The body of a two-handed spokeshave carries its blade, clamp and depth studs. Distances u run up the blade's bed, which slopes 45° from the sole.

- Blade: 54 × 1.8 mm section, 0.5 mm free each side, 1 mm gap ahead of it at the sole.
- Clamp cap: lip 52.5 mm wide; ears 58.5 mm across, stopped at u 10.5.
- Clamp screw: No. 12-24, square to the bed at u 17.5, pulls 1,260 N.
- Thumbscrew: presses 700 N on the blade at u 30.3.
- Two studs: No. 12-28, 35.5 mm apart, parallel to the bed, 5.5 mm under it, points at u 12.7. Their 14 mm nut collars descend to u 28.8.
- Loads: 150 N on a grip, 90 mm from the middle; 100 N across a stud at u 51.
- At most 280 mm long; hangs on 6 mm hooks.
- Damp sheds; low cost; 20,000 a year.

Grey cast iron gives a hard sole and every mount in one cheap sand casting, painted except on its working faces. Sole and bed are milled. The 55 mm mouth is cut after casting, because a 1 mm gap is too fine to cast. Its front wall leans 20° forward, so the shavings' way widens.

The side walls step from 55 to 61 mm apart at u 10.5 and stop the cap's ears. A 6 mm thick lobe backs the blade under the thumbscrew. The force acts 4.8 mm beyond the web that carries the lobe, and bends it to about 30 MPa. The studs' bosses are 12 mm across, with 2.75 mm of iron between thread and bed.

The grips are dished shells about 4 mm thick, to save iron. The neck, about 18 × 6 mm and 45 mm inboard of the load, sees some 60 MPa, under a third of the iron's strength. Each grip has a 7.5 mm hanging hole.

The part in CadQuery (millimetres):

```python
"""Body."""

import math
import cadquery as cq

BED_ANGLE = 45
BED = cq.Plane.XY().rotated((BED_ANGLE, 0, 0))
STUD_D = 5.49
SCREW_D = 5.49
STUD_CORE = 4.6
ROWS = [
    (8, -13, 20, 3, 10.5, 5.5, 12, 19, -2, -2, 3),  # block
    (22, -13, 20, 3, 10.5, 5.5, 12, 19, -2, -2, 3),
    (30, -13, 17.5, 3, 10.5, 5.5, 12, 17.5, -2, -2, 1),
    (33.5, -9, 14.5, 3, 15, 6.5, 11.5, 16.5, -2, -2, 6),  # thumb rest, scooped up to a ridge at its rear
    (38.5, -4.5, 13.5, 6, 18.5, 9.5, 11, 17, 2.5, 2, 12),
    (45, -4.5, 13.5, 11.5, 21, 15, 14, 19, 8.5, 9, 15.5),
    (52, -6.5, 13.5, 15, 22, 20, 20.5, 23, 13, 15, 18),
    (59, -8, 13, 18, 20.5, 24, 26, 25.5, 15.5, 20, 18),  # domed handle
    (74, -9.5, 14.5, 20.5, 22.5, 26, 28.5, 27.5, 18.5, 24, 20.5),
    (90, -11, 16, 22.5, 25, 28.5, 31, 30, 21, 26.5, 23.5),
    (105, -11.5, 16.5, 21.5, 23.5, 27, 29.5, 28.5, 20, 25, 22),
    (117, -10.5, 15, 18, 19.5, 23, 25, 24, 16, 20.5, 17.5),
    (124, -5.5, 10, 16, 16.5, 20, 21, 20.5, 13.5, 14, 14),  # drooping tip
    (126, 0, 4, 16, 16, 17, 17, 17, 15, 15, 15),
]
RIM, DRAFT = 2.5, 0.005  # half the rounded rim's height, and the share of the width by which it leans in
FACE_Y = -12.3  # the flat face of the front bar
HANG_D, HANG_SINK_D, HANG_SPACING, HANG_Y, HANG_Z, HANG_LEAN = 7.5, 9, 200, 2, 29.5, 7  # square to the handle's top
HANG_HOLES = [
    cq.Plane.XY((side * HANG_SPACING / 2, HANG_Y, HANG_Z)).rotated((HANG_LEAN, side * HANG_LEAN, 0))
    for side in (-1, 1)
]
THROAT_W = 55
NOTCH_W, NOTCH_AT = 61, 10.5  # the steps that stop the cap's ears
CORNER_R = 1.6  # round corners behind the steps
MOUTH_GAP, FOOT_AT = 1, 1.5  # the gap ahead of the edge, and where the bed begins
MOUTH_LEAN = 20  # the mouth leans forward, so that the shaving's way widens
LOBE_W, LOBE_H, LOBE_AT, LOBE_T = 21, 13, 20, 6  # backs the blade under the thumbscrew
WEB_W, WEB_FROM, WEB_TO, WEB_SLOPE, WEB_R = 56, 16, 25.5, 60, 3  # ties the lobe to the bosses
POCKET_SPACING, POCKET_AT, POCKET_DEPTH = 14, 6.5, 2  # two tapered pockets in the bed
POCKET_R, POCKET_TIP_R, POCKET_L = 5, 1.4, 18  # the cone that shapes them
BOSS_D, BOSS_AT, BOSS_L, BOSS_END_R = 12, 26.5, 16.5, 5  # round the studs
STUD_SPACING, STUD_DROP = 35.5, 5.5  # their axes lie so far under the bed
STUD_TAP = 11.5
STUD_DRILL = 13
FLOOR_SLOPE = math.tan(math.radians(90 - 118 / 2))  # of the drill's point
STUD_XS = (-STUD_SPACING / 2, STUD_SPACING / 2)
ARCH_AT = 45.5
BLADE_T = 1.8
MOUTH_FRONT = -BLADE_T / math.sin(math.radians(BED_ANGLE)) - MOUTH_GAP
MOUTH = cq.Plane.XY((0, MOUTH_FRONT, 0)).rotated((MOUTH_LEAN, 0, 0))  # at the mouth's front edge, z up through it
MOUTH_L = MOUTH.toLocalCoords(BED.toWorldCoords((0, FOOT_AT, 0))).y
CAP_T, CAP_GAP = 3, 1.8  # it stands so far off the blade
CAP_TOP = BLADE_T + CAP_GAP + CAP_T
SCREW_AT = 17.5


def on_bed(at, height=0):
    """A point in the middle, so far up the bed and so high over it."""
    return BED.toWorldCoords((0, at, height))


def on_studs(at):
    """Planes square to the two studs, so far up the bed."""
    return [
        cq.Plane(on_bed(at, -STUD_DROP) + cq.Vector(x, 0, 0), xDir=(1, 0, 0), normal=BED.yDir)
        for x in STUD_XS
    ]


def all_rows():
    """Rows from tip to tip, twice as many, on the smooth curve that the given ones guide."""
    rows = [(-x, *rest) for x, *rest in ROWS[::-1]] + ROWS
    fine = [row for row in rows for _ in range(2)]
    for _ in range(3):
        fine = [[(p + q) / 2 for p, q in zip(a, b)] for a, b in zip(fine, fine[1:])]
    return [rows[0], *fine, rows[-1]]


def guided(points):
    """A cubic spline from the first point to the last, drawn toward those between."""
    points = [cq.Vector(*point) for point in points]
    spans = len(points) - 3
    knots = [0, 0, 0, *range(spans + 1), spans, spans, spans]
    through = []  # where the curve passes at each knot
    for k in range(3, spans + 4):
        a, b, c = points[k - 3:k]
        before = a + (b - a) * ((knots[k] - knots[k - 2]) / (knots[k + 1] - knots[k - 2]))
        after = b + (c - b) * ((knots[k] - knots[k - 1]) / (knots[k + 2] - knots[k - 1]))
        through.append(before + (after - before) * ((knots[k] - knots[k - 1]) / (knots[k + 1] - knots[k - 1])))
    tangents = [(points[1] - points[0]) * 3, (points[-1] - points[-2]) * 3]
    return cq.Edge.makeSpline(
        through, tangents=tangents, parameters=[float(i) for i in range(spans + 1)], scale=False
    )


def body_section(x, front, rear, front_rim, rear_rim, top_front, top_mid, top_rear, under_front, under_mid, under_rear):
    """Top and underside, guided by heights at set shares of the width, meet at the rims."""
    width = rear - front
    rim = min(RIM, width / 5)
    top = [(0, front_rim), (DRAFT, front_rim + rim), (0.2, top_front), (0.5, top_mid), (0.8, top_rear),
           (1 - DRAFT, rear_rim + rim), (1, rear_rim)]
    under = [(1, rear_rim), (1 - DRAFT, rear_rim - rim), (0.88, under_rear), (0.7, under_mid), (0.3, under_mid),
             (0.12, under_front), (DRAFT, front_rim - rim), (0, front_rim)]
    return cq.Wire.assembleEdges(
        [guided([(x, front + share * width, z) for share, z in guide]) for guide in (top, under)]
    )


def lobe_point(angle, off=0):
    """A point so far outside the lobe's ellipse, at this angle of its parameter."""
    a, b = LOBE_W / 2, LOBE_H
    c, s = math.cos(angle), math.sin(angle)
    norm = math.hypot(b * c, a * s)
    return cq.Vector(a * c + off * b * c / norm, LOBE_AT + b * s + off * a * s / norm, 0)


def lobe_arc(start, end):
    """A part of the lobe's ellipse, between two angles of its parameter."""
    return cq.Edge.makeEllipse(
        LOBE_W / 2, LOBE_H, cq.Vector(0, LOBE_AT, 0), cq.Vector(0, 0, 1), cq.Vector(1, 0, 0),
        math.degrees(start), math.degrees(end),
    )


def lobe_and_web():
    """The plate under the blade, its top on the bed."""
    # where the round between web and lobe touches the lobe
    low, high = 0, math.pi / 2
    for _ in range(60):
        touch = (low + high) / 2
        if lobe_point(touch, WEB_R).y < WEB_TO + WEB_R:
            low = touch
        else:
            high = touch
    inner = cq.Vector(lobe_point(touch, WEB_R).x, WEB_TO, 0)

    # the web's rounded outer corner
    slope = math.radians(WEB_SLOPE)
    up_side = cq.Vector(-math.cos(slope), math.sin(slope), 0)
    corner = cq.Vector(WEB_W / 2 - (WEB_TO - WEB_FROM) / math.tan(slope), WEB_TO, 0)
    setback = WEB_R * math.tan(slope / 2)
    side_end = corner - up_side * setback
    top_start = corner - cq.Vector(setback, 0, 0)

    meet = math.asin((WEB_FROM - LOBE_AT) / LOBE_H)
    foot = cq.Vector(WEB_W / 2, WEB_FROM, 0)
    half = [
        lobe_arc(-math.pi / 2, meet),
        cq.Edge.makeLine(lobe_point(meet), foot),
        cq.Edge.makeLine(foot, side_end),
        cq.Edge.makeTangentArc(side_end, up_side, top_start),
        cq.Edge.makeLine(top_start, inner),
        cq.Edge.makeTangentArc(inner, cq.Vector(-1, 0, 0), lobe_point(touch)),
        lobe_arc(touch, math.pi / 2),
    ]
    outline = cq.Wire.assembleEdges(half + [edge.mirror("YZ") for edge in half[::-1]])
    back = cq.Face.makeFromWires(outline)
    return cq.Solid.extrudeLinear(back, cq.Vector(0, 0, -LOBE_T)).moved(BED.location)


def body_form():
    """Block, thumb rests and handles in one loft, with the lobe, its web and the studs' bosses."""
    boss = cq.Workplane("XY").circle(BOSS_D / 2).extrude(-BOSS_L).edges("<Z").fillet(BOSS_END_R)
    form = cq.Workplane(obj=cq.Solid.makeLoft([body_section(*row) for row in all_rows()]))
    form = form.union(cq.Workplane(obj=lobe_and_web()))
    for plane in on_studs(BOSS_AT):
        form = form.union(cq.Workplane(obj=boss.val().moved(plane.location)))
    return form


# sole, and face of the front bar
body = body_form().intersect(
    cq.Workplane("XY", origin=(0, FACE_Y, 0)).box(300, 100, 100, centered=(True, False, False))
)

# bed and throat, wider above the steps
body = body.cut(
    cq.Workplane(BED).center(0, FOOT_AT + ARCH_AT / 2).rect(THROAT_W, ARCH_AT).extrude(2 * CAP_TOP)
)
notch = cq.Sketch().rect(NOTCH_W, ARCH_AT).vertices().fillet(CORNER_R).reset()
body = body.cut(
    cq.Workplane(BED).center(0, NOTCH_AT + ARCH_AT / 2).placeSketch(notch).extrude(2 * CAP_TOP)
)
body = body.cut(
    cq.Workplane(MOUTH).center(0, MOUTH_L / 2).rect(THROAT_W, MOUTH_L).extrude(2 * CAP_TOP, both=True)
)

for x in (-POCKET_SPACING / 2, POCKET_SPACING / 2):
    pocket = cq.Solid.makeCone(
        POCKET_R, POCKET_TIP_R, POCKET_L,
        pnt=BED.toWorldCoords((x, POCKET_AT, POCKET_R - POCKET_DEPTH)), dir=BED.yDir,
    )
    body = body.cut(cq.Workplane(obj=pocket))

body = body.copyWorkplane(cq.Workplane(BED)).pushPoints([(0, SCREW_AT)]).hole(SCREW_D)

for plane in on_studs(BOSS_AT):
    body = body.copyWorkplane(cq.Workplane(plane)).hole(STUD_D, STUD_TAP)
    body = body.copyWorkplane(cq.Workplane(plane)).hole(STUD_CORE, STUD_DRILL)
for plane in on_studs(BOSS_AT - STUD_DRILL):  # the floors on which the studs seat
    floor = cq.Solid.makeCone(
        STUD_CORE / 2, 0, STUD_CORE / 2 * FLOOR_SLOPE, pnt=plane.origin, dir=plane.zDir * -1
    )
    body = body.cut(cq.Workplane(obj=floor))

for plane in HANG_HOLES:
    body = body.copyWorkplane(cq.Workplane(plane)).cskHole(HANG_D, HANG_SINK_D, 90)

result = body
```
